- Carries a vehicle's two batteries under its chassis. Datum: the middle of the batteries' underside, 64 mm above the floor.
- Each battery is 197 mm wide, 165 mm long and weighs 13.6 kg; they stand one behind the other. Two 25 mm wide straps, centred 45 mm to each side, run lengthwise round both batteries and the tray's floor.
- Two 30 mm square rails run lengthwise, centred 118 mm to each side, their undersides 34 mm above the datum. Each has two M6 threads facing down, 130 mm ahead and behind; the inserts stand 1.5 mm proud. The screw heads are 10.5 mm across.
- A power connector, 38 mm wide, faces down at the rear end. Its two M3 screws are 112 mm above the datum and 9.55 mm to each side.
- One person must be able to lower the full pack on a jack, with the rails on stands and no loose screws to hold.
- 60 a year.

With 29 kg hanging from four screws, the tray included, each carries only about 71 N. What shapes the tray is handling.

It is a hat section, laser-cut and folded from 2 mm mild steel. The floor holds the batteries with 2.5 mm on each side, and the flanges reach out under the rails. Only 2 mm of steel lies below the batteries, which saves ground clearance.

Each flange has two keyholes: a 6.6 mm slot with a 12 mm opening 14 mm ahead. The slackened screws hold the pack until it is drawn back 14 mm; then their heads pass and it drops.

Two 50 mm wide tabs fold up at the ends and stop the batteries from sliding. The front one is 25 mm high. The rear one rises to 122 mm. It carries the connector on its outer face. Powder coating protects the steel.

The part in CadQuery (millimetres):

```python
"""Battery tray. Hangs under the rails by keyholes, so that the slackened screws carry it until a trolley jack draws it back and lowers it. Its origin is the middle of its floor."""

import cadquery as cq

CLEAR = {3: 3.4, 4: 4.5, 5: 5.5, 6: 6.6, 8: 9}  # ISO 273 medium
HEAVY = (30, 2.5, 4)
TUBE = HEAVY[0]
BAR_Z = 113
RAIL_X = 118
RAIL_TOP = BAR_Z + TUBE / 2
RAIL_OUT = RAIL_X + TUBE / 2
RIVNUT_HEAD = 1.5
BATTERY = (197, 165, 156)
BATTERY_FLOOR = 64
TRAY_T = 2
BATTERY_SCREWS = 260
KEYHOLE_D, KEYHOLE_L = 12, 14
PACK_END, PACK_STOPS, PACK_STOP_W = BATTERY[1] + 3 * TRAY_T, (25, 122), 50
PACK_SOCKET_Z = 86
PACK_SCREWS = [(-9.55, 26), (9.55, 26)]


t, wall, top = TRAY_T, RAIL_X - (TUBE + TRAY_T) / 2, RAIL_TOP - TUBE - RIVNUT_HEAD - TRAY_T / 2 - BATTERY_FLOOR
inner, outer, lip = wall - t / 2, wall + t / 2, RAIL_OUT - 2

# Bent sheet: radius t inside each bend, 2 * t outside
tray = (
    cq.Workplane("XZ")
    .moveTo(0, -t)
    .lineTo(outer - 2 * t, -t)
    .tangentArcPoint((2 * t, 2 * t))
    .lineTo(outer, top - 1.5 * t)
    .tangentArcPoint((t, t))
    .lineTo(lip, top - t / 2)
    .lineTo(lip, top + t / 2)
    .lineTo(inner + 2 * t, top + t / 2)
    .tangentArcPoint((-2 * t, -2 * t))
    .lineTo(inner, t)
    .tangentArcPoint((-t, -t))
    .lineTo(0, 0)
    .close()
    .extrude(BATTERY[1], both=True)
    .mirror("YZ", union=True)
)

stops = (
    cq.Workplane("YZ")
    .moveTo(-PACK_END, PACK_STOPS[0])
    .lineTo(-PACK_END, t)
    .tangentArcPoint((2 * t, -2 * t))
    .lineTo(PACK_END - 2 * t, -t)
    .tangentArcPoint((2 * t, 2 * t))
    .lineTo(PACK_END, PACK_STOPS[1])
    .lineTo(PACK_END - t, PACK_STOPS[1])
    .lineTo(PACK_END - t, t)
    .tangentArcPoint((-t, -t))
    .lineTo(2 * t - PACK_END, 0)
    .tangentArcPoint((-t, t))
    .lineTo(t - PACK_END, PACK_STOPS[0])
    .close()
    .extrude(PACK_STOP_W / 2, both=True)
)

screws = (
    cq.Workplane("XZ", origin=(0, PACK_END, PACK_SOCKET_Z))
    .pushPoints(PACK_SCREWS)
    .circle(CLEAR[3] / 2)
    .extrude(t)
)

keyhole_slots = (
    cq.Workplane("XY", origin=(0, -KEYHOLE_L / 2, 0))
    .rarray(2 * RAIL_X, BATTERY_SCREWS, 2, 2)
    .slot2D(KEYHOLE_L + CLEAR[6], CLEAR[6], 90)
    .extrude(2 * top)
)
keyhole_heads = (
    cq.Workplane("XY", origin=(0, -KEYHOLE_L, 0))
    .rarray(2 * RAIL_X, BATTERY_SCREWS, 2, 2)
    .circle(KEYHOLE_D / 2)
    .extrude(2 * top)
)

result = tray.union(stops).cut(screws).cut(keyhole_slots).cut(keyhole_heads)
```
